This gear passes the torque of a small servo to its output wheel. It turns on a fixed 1.5 mm pin between two faces 9.825 mm apart; heights start at the lower one. That is the top of another gear, which turns on the same pin and can sink 0.075 mm, so that the two gears share 0.3 mm of float.

Meshes, pressure angle 25 degrees, pinions shifted +0.25 and wheels -0.25:
- Driven by a 9-tooth pinion, module 0.45, on 9 mm centres, heights 6.0 to 9.7; 31:9, backlash 0.045. Below 6.0 that gear is 9.2 mm across.
- Drives a 30-tooth wheel, module 0.55, on 11 mm centres on the opposite side, heights 0.2 to 6.0; 3:1, backlash 0.04. Above the wheel its hub is 6.8 mm across.

Other needs:
- A fixed bearing housing, 12 mm across on the output axis, begins at 9.975.
- At stall: 34 N on the input teeth and 75 N on the output teeth.
- All gears float 0.15 mm along their axes.
- Greased, damp air, 100,000 a year.

The input comes in high and the output goes out low, so this gear runs pinion down. The ten-tooth pinion is 6.4 mm long and covers the output wheel's full face, which spreads the 75 N. The 31-tooth wheel sits above it, 3.2 mm thick.

The wheel overhangs the output wheel with 0.45 mm between them. At 14.6 mm over the tips it clears the output hub by 0.3 mm, and it also stays below the bearing housing.

PA6-GF30 carries the load: I estimate at most 80 MPa at the roots against about 110 when damp, to be tested. A recess 1.8 mm deep in the wheel's top leaves a 1.4 mm web, which avoids a thick disc that would sink as it cools. Gates can lie on the recess floor, away from running faces.

The bore is cored in the same mould half as the teeth, then reamed to 1.53 mm.

The model, in build123d:

```python
"""Third gear. It runs pinion down, with its wheel above the output gear.

The model's Z = 0 is the pinion's lower end, 0.075 mm above the face where the brief's heights start.
The constants that end in _Z, and GEAR_3_TOP, count from a seam of the case, 0.775 mm above that face.
"""

import math
from build123d import *

COVER_H = 12.5
DRAFT = 0.6
RING_H = 0.7
COVER_WALL = 1
LEAD_IN = 0.3
ROOT_R = 0.3
STAGE_3 = (0.45, 9, 31, 3.2, 0.045)
STAGE_4 = (0.55, 10, 30, 5.8, 0.04)
PRESSURE_ANGLE, SHIFT, PINION_ADDENDUM, WHEEL_FOOT = 25, 0.25, 0.9, 0.55  # all but the angle in modules
TIP_ROOM = 0.07  # between a pinion's tips and its wheel's roots
GAP, END_PLAY = 0.3, 0.15  # room between pieces that pass each other, and along the axes
WHEEL_GAP = GAP + END_PLAY  # between two gears, which both float
GEAR_BORE = 1.53
WEB_T = 1.4
THIRD_HUB_D, THIRD_RIM_BORE = 3.8, 10.4
BEARING_W = 3
UPPER_BEARING_Z = COVER_H + RING_H - COVER_WALL - BEARING_W
WHEEL_3_Z = UPPER_BEARING_Z - GAP - STAGE_3[3]
OUTPUT_WHEEL_Z = WHEEL_3_Z - WHEEL_GAP - STAGE_4[3]
GEAR_3_Z = OUTPUT_WHEEL_Z - END_PLAY
GEAR_3_TOP = WHEEL_3_Z + STAGE_3[3]


def level(z):
    return Plane.XY.offset(z)


def drafted(sketch, height, angle=DRAFT):
    """A sketch extruded along Z, narrowing by the draft angle as it goes."""
    solids = []
    for face in sketch.faces():
        prism = Solid.extrude(face, (0, 0, height))
        sides = [f for f in prism.faces() if abs(f.normal_at().Z) < 0.5]
        solids.append(prism.draft(sides, Plane((0, 0, face.center().Z), z_dir=(0, 0, math.copysign(1, height))), angle))
    return solids


def hollow(sketch, depth, angle=DRAFT):
    """The room that a core leaves: drafted, and rounded where its walls meet its floor."""
    room = drafted(sketch, depth, angle)[0]
    return room.fillet(ROOT_R, room.faces().sort_by(Axis.Z)[-1 if depth > 0 else 0].edges())


def ring_groove(z, outer, inner, depth, angle=DRAFT):
    """The recess that cores out a gear between hub and rim; it opens at level z."""
    with BuildSketch(level(z)) as ring:
        Circle(outer / 2)
        Circle(inner / 2, mode=Mode.SUBTRACT)
    return hollow(ring.sketch, depth, angle)


def gear_outline(z, stage, wheel, sink=0):
    """Involute teeth of a stage's wheel or pinion, with one full round in each root. A pinion has a tooth on +X, a wheel a gap on -X."""
    module, teeth, shift = stage[0], stage[2 if wheel else 1], -SHIFT if wheel else SHIFT
    angle, step = math.radians(PRESSURE_ANGLE), 360 / teeth
    pitch = module * teeth / 2
    base = pitch * math.cos(angle)
    foot = pitch - module * (WHEEL_FOOT - shift) - TIP_ROOM if wheel else base
    tip = pitch + module * ((1 if wheel else PINION_ADDENDUM) + shift)
    thickness = module * (math.pi / 2 + 2 * shift * math.tan(angle)) - stage[4] / 2

    def flank(part, side):
        """The point that lies so far from foot to tip, and the flank's way there."""
        radius = foot + (tip - foot) * part ** 1.5
        roll = math.acos(base / radius)
        half = thickness / (2 * pitch) + math.tan(angle) - angle - math.tan(roll) + roll
        return Vector(math.cos(half), side * math.sin(half)) * radius, Vector(math.cos(half - roll), side * math.sin(half - roll))

    root = {side: flank(0, side)[0] - flank(0, side)[1] * sink for side in (-1, 1)}
    with BuildLine() as tooth:
        for side in (-1, 1):
            Spline(*(flank(k / 8, side)[0] for k in range(9)), tangents=[flank(part, side)[1] for part in (0, 1)])
            if sink:
                Line(root[side], flank(0, side)[0])
        RadiusArc(flank(1, -1)[0], flank(1, 1)[0], -tip)
        TangentArc(root[1], root[-1].rotate(Axis.Z, step), tangent=-flank(0, 1)[1])
    first = 180 + step / 2 if wheel else 0
    with BuildSketch(level(z)) as outline:
        make_face([edge.rotate(Axis.Z, first + k * step) for k in range(teeth) for edge in tooth.edges()])
    return outline.sketch


def mouth(x, y, z, diameter, way, size=LEAD_IN):
    """The lead-in of a hole that opens at level z, upward (way 1) or downward (-1)."""
    return Solid.make_cone(diameter / 2 + size, diameter / 2 - size / 2, 1.5 * size, Plane((x, y, z), z_dir=(0, 0, -way)))


wheel, top = WHEEL_3_Z - GEAR_3_Z, GEAR_3_TOP - GEAR_3_Z
with BuildPart() as gear:
    extrude(gear_outline(0, STAGE_4, False), wheel)
    extrude(gear_outline(wheel, STAGE_3, True), STAGE_3[3])
    add(ring_groove(top, THIRD_RIM_BORE, THIRD_HUB_D, wheel + WEB_T - top), mode=Mode.SUBTRACT)
    Hole(GEAR_BORE / 2)
    add(mouth(0, 0, 0, GEAR_BORE, -1, LEAD_IN / 2), mode=Mode.SUBTRACT)

result = gear.part
```
